Two parallel tubes in a robot's gripper don't line up, and this part joins their ends. Both are 6063 aluminium, 25 mm square with 3 mm walls, and lie in one plane; the second tube's end is 105 mm further along and 76 mm to the side, centre to centre. Both ends are prepared at 18° from square. An 8 mm aluminium plate with a small air cylinder is fixed flat against one side of the part, and laps over half of the second joint on that side. The cylinder nudges a tank into place square to the plane, about 160 mm from the first joint: with up to 160 N as a rule, or 1,180 N if the tank jams. A clamp on the second tube pulls with up to 80 N, about 217 mm from that joint. There are two in each gripper, or 3,000 a year.

An offset of 76 mm over 105 mm is a slope of 36° and a length of 130 mm. Taking half of that angle on each side of a joint gives mitres of 18°, so both tubes meet with the same outline and the weld runs round four matching walls.

The same 25 × 25 × 3 mm tube in 6063-T6 therefore follows from the neighbours. Since the two tubes are parallel, both saw cuts are parallel as well, and one saw setting does both ends. The flat side gives the plate a straight seat for its weld, once the second joint's bead is ground flush where the plate laps over it. The tube stays bare, as paint or anodising would spoil the welds.

With both loads acting together, the first joint bends with 160 × 0.16 + 80 × 0.217 = 43 Nm. On 1,735 mm³ that is 25 MPa; the alloy keeps roughly 65 MPa beside a weld. With the gripper's full 6 bar on the cylinder, a jammed tank would give about 120 MPa, nearly twice those 65, and the joint would yield. So the designer of the gripper's air lines is asked for a regulator in each cylinder's hose, locked at 2 bar, with a return valve that lets the cylinder empty. It has to be in place before the gripper is used. A jam then pushes with 1,180 / 3 = 393 N, which with the clamp makes 393 × 0.16 + 80 × 0.217 = 80 Nm, or 46 MPa. At 3 bar it would be 64 MPa, which leaves no margin. The clamps keep their 6 bar. The model below is the cut tube alone: the regulator sits in the air line, and the second joint's bead is ground after welding, before the plate goes on.

The model, in CadQuery:

```python
"""Horn."""

from math import radians, tan
import cadquery as cq

SQUARE, SQUARE_WALL = 25, 3  # the gripper's square tube

HORN_ANGLE = 36
HORN_MITRE = HORN_ANGLE / 2
# Its first weld bears a jammed tank only with the air cylinder's own regulator locked at 2 bar
HORN_LENGTH = 130

# mitres: at its start and its end, rising toward +x
half = SQUARE / 2
rise = half * tan(radians(HORN_MITRE))

bore = (
    cq.Workplane("XY")
    .workplane(offset=-SQUARE)
    .rect(SQUARE - 2 * SQUARE_WALL, SQUARE - 2 * SQUARE_WALL)
    .extrude(HORN_LENGTH + 2 * SQUARE)
)

result = (
    cq.Workplane("XZ")
    .polyline([
        (-half, -rise),
        (half, rise),
        (half, HORN_LENGTH + rise),
        (-half, HORN_LENGTH - rise),
    ])
    .close()
    .extrude(half, both=True)
    .cut(bore)
)
```
